A prosthetic leg has a hand-turned joint between socket and knee. One central part holds the turning upper half down on the fixed lower half and is the pivot. Heights count from the upper half's flat seat, up positive.

- Upper half: tapped M8×1 from 0 to +14.5 mm. The part turns with it and must never work loose.
- Fixed bronze bush: 16.00 mm bore, from −0.3 mm down. It ends in a conical bearing face that slopes 30° down and outward, meets the bore line at −3.5 mm and has a 2.2 mm radius in the corner.
- Room below: a pocket 22.6 mm across, free down to −7.6 mm. Tools reach the part only from there.
- Design load: the joint tips and pulls one side of the conical face down with 3.5 kN, about 9.3 mm off the axis.
- 1,000 a year.

The pull is off-centre, so the joint between stud and upper half must not gape. The stud is one turned piece of 42CrMo4, quenched and tempered to 42 HRC: a 21 mm conical head, a 15.96 mm journal and an M8×1 thread.

Tightened with 36 N m, the journal's shoulder presses on the seat with 25.5 kN, a quarter more or less as friction varies: 19.1 kN at least. Less the pull, 15.6 kN on that ring resist 42 N m before it opens. The pull makes 32.6 N m, and the 30° face also pushes the head sideways with 2.0 kN, 4.3 mm under the seat, which adds up to 8.6: 41 N m at most. With 24 N m the ring would resist only 37 and could open. The margin is small, so the torque matters, and the thread gets threadlocker.

The preload puts up to 930 MPa in the 6.6 mm neck, and 1,070 together with the twist of tightening: too much for a soft stainless steel, and for 42CrMo4 bar bought at 30 HRC, which yields at 750, but under the 1,100 that the steel bears at 42 HRC. The stud is therefore hardened after broaching, and its journal and cone are finished last. The neck therefore has a round relief of 1.5 mm radius instead of a sharp groove. A 2 mm radius joins head and journal and clears the bush's corner.

The head's face lies at −7.4 mm. A broached 6 mm hexagon, 3.2 mm deep, takes the key from below without adding height.

The part in OpenSCAD (millimetres):

```openscad
// Rotator stud. Z points up; the upper half's seat, from which the brief counts, lies at RECESS_Z = 18.5.

$fn = 96;
eps = 0.01;

RECESS_Z = 18.5;
STUD_D = 16;
STUD_THREAD = 8;
STUD_HEAD_D = 21;
STUD_HEAD_Z = [11.1, 15];  // the head's face, and where its cone meets the journal
STUD_TOP = 31;
STUD_CONE = 30;
STUD_FILLET = 2;
STUD_PLAY = 0.02;
STUD_NECK_R = 1.5;         // the round relief
STUD_KEY = [6, 3.2];       // the socket: across flats, depth

// The points of an arc, both ends included.
function arc(centre, r, from, to, steps = 24) =
    [for (i = [0:steps])
        let (a = from + (to - from) * i / steps)
        centre + r * [cos(a), sin(a)]];

// The point at that radius on the bearing face of the stud's head.
function on_cone(r) = [r, STUD_HEAD_Z[1] - (r - STUD_D / 2) * tan(STUD_CONE)];

// The room that a drill leaves, upward: depth is that of the full diameter.
module drilled(d, depth, point = 140) {
    tip = d / 2 / tan(point / 2);
    rotate_extrude()
        polygon([[0, -eps], [d / 2, -eps], [d / 2, depth], [0, depth + tip]]);
}

// A broached hexagon from that height upward, with its pilot hole and room for the chips.
module key_socket(z, flats, depth) {
    translate([0, 0, z]) {
        translate([0, 0, -eps])
            cylinder(r = flats / 2 / cos(30), h = depth + eps, $fn = 6);
        drilled(flats + 0.1, depth + 1);
    }
}

STUD_ROOT = STUD_THREAD / 2 - 0.7;
STUD_NECK_Z = RECESS_Z + STUD_NECK_R;
JOURNAL_R = STUD_D / 2 - STUD_PLAY;
HEAD_RIM = on_cone(STUD_HEAD_D / 2);
FILLET_CENTRE = on_cone(JOURNAL_R)
    + STUD_FILLET * [1, tan((90 - STUD_CONE) / 2)];

// Points are (radius, height).
ROTATOR_STUD = concat(
    [[0, STUD_HEAD_Z[0]], [STUD_HEAD_D / 2, STUD_HEAD_Z[0]], HEAD_RIM],
    arc(FILLET_CENTRE, STUD_FILLET, 270 - STUD_CONE, 180),
    [[JOURNAL_R, RECESS_Z]],
    arc([STUD_ROOT + STUD_NECK_R, STUD_NECK_Z], STUD_NECK_R,
        270, 180 - acos((STUD_NECK_R - 0.7) / STUD_NECK_R), 40),
    [[STUD_THREAD / 2, STUD_TOP - 0.7], [STUD_ROOT, STUD_TOP], [0, STUD_TOP]]
);

difference() {
    rotate_extrude() polygon(ROTATOR_STUD);
    key_socket(STUD_HEAD_Z[0], STUD_KEY[0], STUD_KEY[1]);
}
```
